Upper floor inside a climbing robot's body, carrying its electronics and the foot of its lifting handle. Coordinates (X across, Y along) in mm from its centre.

It rests on eight M4 pillars: (±42,-60), (±42,14), (±66,±151). On top, each with M3 holes: computer (±36,36), (±36,124); radio (±24,-130), (±24,-62); end cameras (±10,±215). The handle's post, 20 mm across, stands at (0,-23) on an M6 bolt, with a 3 mm dowel at (0,-16).

Leads rise from boards below around (0,169). Two board screws beneath, at (±48,163), must stay reachable. Side panels with feet from X ±64 outward, at Y ±95, lift out past the deck. Covers leave X ±75 at Y ±158, ±65 at ±182 and ±35 at ±228.

The handle lifts 120 N. It also carries 5 kg of tools, 80 mm above this floor, on cables that run along Y and may stand upright. Dry air; 60 a year.

A flat plate on pillars carries everything, so this is 3 mm 6061-T6, cut by laser with its holes. The handle loads it most: 120 N in the middle of the 84 mm between pillars, on about 64 mm of net width, gives 26 MPa. On an upright cable the tools pull 49 N along Y, 80 mm up. That is 4 N m, half of it to each side of the post, and gives 15 MPa on 88 mm of net width.

Its outline follows what surrounds it. The middle is only 95 mm wide, so the side panels' feet pass it. It widens to 144 mm round the outer pillars and narrows again toward the ends, inside the covers.

A 44 x 58 mm window at Y +169 lets the leads up, and there is a like one at Y −169. Two 7 mm holes at (±48,163) pass a screwdriver to the board screws beneath them.

The dowel's hole is reamed to 3.05 mm, so the post can't turn on its single bolt. The other holes are plain clearance holes.

CAD program (FreeCAD, mm):

```python
"""Deck."""

import FreeCAD as App
import Part
from FreeCAD import Vector

RUNNING_FIT = 0.05
SMALL_DOWEL = (3, 8)  # ISO 2338 dowel in the foot of the handle's post (the mast): diameter, length
MAST_Y = -23
MAST_DOWEL_Y = 7
DECK_T = 3
DECK_CORNERS = [(47.5, 138), (72, 144), (72, 158), (42, 182), (20, 226)]
DECK_WINDOW, DECK_WINDOW_Y, DRIVER_WAY = (44, 58), 169, 7
PILLARS = [(s * x, y) for s in (-1, 1) for x, y in ((42, -60), (42, 14), (66, -151), (66, 151))]
BOARD_EDGE = 4
DRIVER_BOARD, DRIVERS_AT = (50, 56), [(-27, 187), (27, 187)]
COMPUTER, COMPUTER_Y = (80, 96, 24), 80
RADIO, RADIO_Y = (56, 76, 16), -96
END_CAMERA_Y = 215
END_CAMERA_SCREW_X = 10
CLEARANCE = {3: 3.4, 4: 4.5, 5: 5.5, 6: 6.6}


def pairs(points):
    """Each point, and its mirror image in the first coordinate."""
    return [(s * p[0], *p[1:]) for p in points for s in (-1, 1)]


def fours(x, y):
    return [(sx * x, sy * y) for sx in (-1, 1) for sy in (-1, 1)]


def mirrored(half):
    """A closed outline from its right half."""
    return list(half) + [(-p[0], *p[1:]) for p in reversed(half) if p[0]]


def rounded(solid, radius):
    """A flat piece with all its upright edges rounded."""
    upright = [e for e in solid.Edges if abs(e.Vertexes[0].Z - e.Vertexes[-1].Z) > 0.1]
    return solid.makeFillet(radius, upright)


def plate(corners, thickness, radius, holes=()):
    """A flat piece with rounded corners. Holes are (u, v, d)."""
    points = [Vector(u, v, 0) for u, v in corners]
    face = Part.Face(Part.makePolygon(points + points[:1]))
    flat = rounded(face.extrude(Vector(0, 0, thickness)), radius)
    return flat.cut([Part.makeCylinder(d / 2, thickness + 2, Vector(u, v, -1)) for u, v, d in holes])


def board_holes(size, centre=(0, 0)):
    return [(centre[0] + x, centre[1] + y) for x, y in fours(size[0] / 2 - BOARD_EDGE, size[1] / 2 - BOARD_EDGE)]


DRIVER_SCREWS = [hole for centre in DRIVERS_AT for hole in board_holes(DRIVER_BOARD, centre)]
COMPUTER_SCREWS, RADIO_SCREWS = board_holes(COMPUTER, (0, COMPUTER_Y)), board_holes(RADIO, (0, RADIO_Y))
END_CAMERA_SCREWS = fours(END_CAMERA_SCREW_X, END_CAMERA_Y)


def from_quarter(corners):
    """An outline from the corners of one quarter."""
    return mirrored([(x, -y) for x, y in reversed(corners)] + list(corners))


holes = [(*p, CLEARANCE[4]) for p in PILLARS] + [(*p, CLEARANCE[3]) for p in COMPUTER_SCREWS + RADIO_SCREWS + END_CAMERA_SCREWS] + [(0, MAST_Y, CLEARANCE[6])]
ways = pairs([(*DRIVER_SCREWS[0], DRIVER_WAY)])  # for a driver, down to two board screws that the deck hides
deck = plate(from_quarter(DECK_CORNERS), DECK_T, 5, holes + ways + [(0, MAST_Y + MAST_DOWEL_Y, SMALL_DOWEL[0] + RUNNING_FIT)])
width, length = DECK_WINDOW
for y in (-DECK_WINDOW_Y, DECK_WINDOW_Y):
    window = Part.makeBox(width, length, DECK_T + 2, Vector(-width / 2, y - length / 2, -1))
    deck = deck.cut(rounded(window, 6))

result = deck
Part.show(result)
```
